One port of an electron microscope's steel vacuum chamber is kept for later accessories and needs a removable cover, 60 a year. The port is a flat seat 76 mm in diameter, sunk 1 mm into the wall, with a 30 mm bore in its middle and three M4 threads 9 mm deep on a 62 mm circle. The chamber works at 5 × 10⁻⁶ mbar in a room at about 20 °C, the air presses on the cover with about 0.1 N/mm², and with a beam of up to 30 kV inside, X-ray leakage must stay below 1 µSv/h at 100 mm from the surface.

A round cover with a face seal is enough, so I turn it from an aluminium 6061 slug and mill the groove and screw holes. It is 74 mm across, 1 mm clear all round in its seat.

The O-ring groove is cut into the cover, which leaves the chamber's seat plain and easy to wipe. It is 1.9 mm deep for a 2.5 mm cord, a squeeze of 24%, and its 36 mm inner wall supports the ring against the vacuum's pull.

Air presses the cover on with about 0.101 × 1320 mm² = 133 N, so three M4 screws are ample; they only have to squeeze the ring. Their heads sink 4 mm into the 10 mm thickness, and 6 mm of metal stays under them.

Strength would allow a much thinner disc, but the thickness also holds back X-rays. At 30 keV about exp(-0.3 × 10) = 5% still passes, so leakage has to be measured at this cover.

The model, in CadQuery:

```python
"""Spare blank."""

import cadquery as cq

seat, screws, ring = 76, 62, (36, 2.5)
flange_t = 10
clear = {2: 2.4, 3: 3.4, 4: 4.5, 5: 5.5, 6: 6.6, 8: 9, 10: 11}
counterbore = {2: 4.3, 3: 6, 4: 7.5, 5: 9.5, 6: 11, 8: 14, 10: 17.5}


def groove_depth(cord):
    return round(0.76 * cord, 1)


def seal_groove(ring):
    """The groove of a face seal, in metal that lies above the plane; the ring hugs its inner wall."""
    bore, cord = ring
    return (
        cq.Workplane("XY")
        .circle((bore + 2.6 * cord) / 2)
        .circle(bore / 2)
        .extrude(groove_depth(cord))
    )


result = (
    cq.Workplane("XY")
    .circle(seat / 2 - 1)
    .extrude(flange_t)
    .faces(">Z")
    .edges()
    .chamfer(1)
    .cut(seal_groove(ring))
    .faces(">Z")
    .workplane(origin=(0, 0, flange_t))
    .polarArray(screws / 2, 90, 360, 3)
    .cboreHole(clear[4], counterbore[4], 4)
)
```
